Design one of the two supports for a cart's battery tray.

- It spans the 934 mm between two upright bulkheads. Datum: the cart's centre line, 50 mm above the rail, below which nothing may reach.
- The tray is 850 mm wide, centred, and is lowered in by crane. Its floor rests 10 mm above the datum.
- Four M8 x 12 screws hold the tray through its 3 mm floor, 390 mm out from the centre line and 445 mm either side of mid-length. They go in from above; there is no access from below.
- The loaded tray weighs 410 kg, half on each support, with jolts at rail joints.
- The tray must not wander sideways as it lands.
- 120 a year.

A rolled S235 angle, 75 x 75 x 10 mm, does both jobs: its level leg carries the tray and its upright leg guides it. It only needs sawing to 934 mm, drilling and tapping.

The level leg fills the 10 mm between the lowest allowed point and the tray. The upright leg's inner face stands 430 mm from the centre line, 5 mm outside the tray.

Half the battery is 2.0 kN. Spread over the span it bends the angle by 235 N m, or 17 MPa at 13.5 cm³, so even doubled by jolts it is lightly loaded. The sag is about 0.14 mm.

The two M8 threads are cut straight into the level leg, 50 mm from the angle's back. The screws engage 9 of its 10 mm, so no nuts are needed below and nothing sticks out toward the rail.

The part in FreeCAD (millimetres):

```python
"""Cradle angle.

The origin is its outer bottom corner at mid-length, 440 mm out from the cart's centre line and level with the datum.
x runs in toward the centre line, y up, and z along the span.
"""

import FreeCAD as App
import Part
from FreeCAD import Vector

CORNERS = [(1, -1), (1, 1), (-1, 1), (-1, -1)]  # side, end
PLATE = 10
BULKHEAD_Y = 472
BATTERY_BAY = 2 * BULKHEAD_Y - PLATE
ANGLE = (75, 10)
CRADLE_X = 440
TRAY_SCREWS = [(s * 390, e * 445) for s, e in CORNERS]

out = CRADLE_X - TRAY_SCREWS[1][0]
along = TRAY_SCREWS[1][1]

leg, wall = ANGLE
points = [(0, 0), (leg, 0), (leg, wall), (wall, wall), (wall, leg), (0, leg), (0, 0)]
profile = Part.makePolygon([Vector(x, y, -BATTERY_BAY / 2) for x, y in points])
angle = Part.Face(profile).extrude(Vector(0, 0, BATTERY_BAY))

for z in (along, -along):
    hole = Part.makeCylinder(4, wall + 2, Vector(out, -1, z), Vector(0, 1, 0))
    angle = angle.cut(hole)

result = angle
Part.show(result)
```
